In a robot's base, this part on the turning column pushes a slider along a curved track each time the column turns far round. On an overrun the slider meets the track's end, and its crush element stops the arm. It works at 270 mm radius and must span 18° between radial end faces. From the column's underside as datum, which rises 0.9 mm toward the ends of those 18°, the slider's face lies 3 to 41 mm below, and the slot through which the part passes at the track's ends is 26 mm wide with its floor 35 mm below. The column is ductile iron, 26 mm thick there, and may be machined. On an overrun the push is 55 kN, tangential, at the middle of the slider's face, from either side; 300 parts a year, in a greasy, dusty base.

Screws alone should not take 55 kN in shear, so the dog is keyed into the column. It is milled from tempered 42CrMo4 flat bar.

Its foot is 40 mm wide and 8 mm thick and lies in an 8 mm deep recess. At its ends the recess is 7.1 mm deep and the foot's flat part 29 mm wide, so it presses on the iron with 55,000 / 206 = 267 N/mm². That is high, but it occurs only in a crash.

The blade is 20 mm wide and reaches 32 mm below the underside, which leaves 3 mm on each side and below in the slot.

The push acts 26.4 mm below the recess's reaction and tips the dog with 1,450 Nm. Three M8 screws hold it up. The worst loaded takes about 15 kN, against a proof load of 21 kN for class 8.8. Their heads are sunk 10 mm into the blade.

The part in CadQuery (millimetres):

```python
"""Stop dog. The origin lies on the column's turning axis, 458 below the column's underside; Z points up."""

import math
import cadquery as cq

CLEAR = {3: 3.4, 4: 4.5, 5: 5.5, 6: 6.6, 8: 9, 10: 11, 12: 13.5, 16: 17.5, 20: 22}


def polar(r, angle):
    return r * math.cos(math.radians(angle)), r * math.sin(math.radians(angle))


STOP_RADIUS = 270
TRACK_CORNER = 5.5
DOG_BLADE, DOG_FOOT, DOG_TOP = (20, 426), (40, 458), 466  # width, underside
DOG_HALF = 9
DOG_BOLTS = [polar(STOP_RADIUS, angle) for angle in (-5.5, 0, 5.5)]


def sector(r, half, width, z0, z1, corner=TRACK_CORNER):
    """A square-ended bar that is bent about the origin; short flats run from its arcs to its corners."""
    outer, inner = r + width / 2, r - width / 2

    def flat(radius, centre_radius):
        """Both ends of the flat that leaves the arc of this radius."""
        angle = half - 2 * math.degrees(math.atan(corner / centre_radius))
        x, y = polar(radius, angle)
        dx, dy = polar(corner, angle + 90)
        return (x, y), (x + dx, y + dy)

    def low(point):
        return point[0], -point[1]

    outer_arc, outer_corner = flat(outer, outer - corner)
    inner_arc, inner_corner = flat(inner, inner + corner)
    outer_end, inner_end = polar(outer - corner, half), polar(inner + corner, half)
    return (
        cq.Workplane("XY", origin=(0, 0, z0))
        .moveTo(*low(outer_arc))
        .threePointArc((outer, 0), outer_arc)
        .lineTo(*outer_corner)
        .tangentArcPoint(outer_end, relative=False)
        .lineTo(*inner_end)
        .tangentArcPoint(inner_corner, relative=False)
        .lineTo(*inner_arc)
        .threePointArc((inner, 0), low(inner_arc))
        .lineTo(*low(inner_corner))
        .tangentArcPoint(low(inner_end), relative=False)
        .lineTo(*low(outer_end))
        .tangentArcPoint(low(outer_corner), relative=False)
        .close()
        .extrude(z1 - z0)
    )


foot, blade = (
    sector(STOP_RADIUS, DOG_HALF, width, underside, DOG_TOP)
    for width, underside in (DOG_FOOT, DOG_BLADE)
)

dog = (
    foot.union(blade)
    .faces("<Z")
    .workplane(origin=(0, 0, DOG_BLADE[1]))
    .pushPoints(DOG_BOLTS)
    .cboreHole(CLEAR[8], 14, 10)
)

result = dog
```
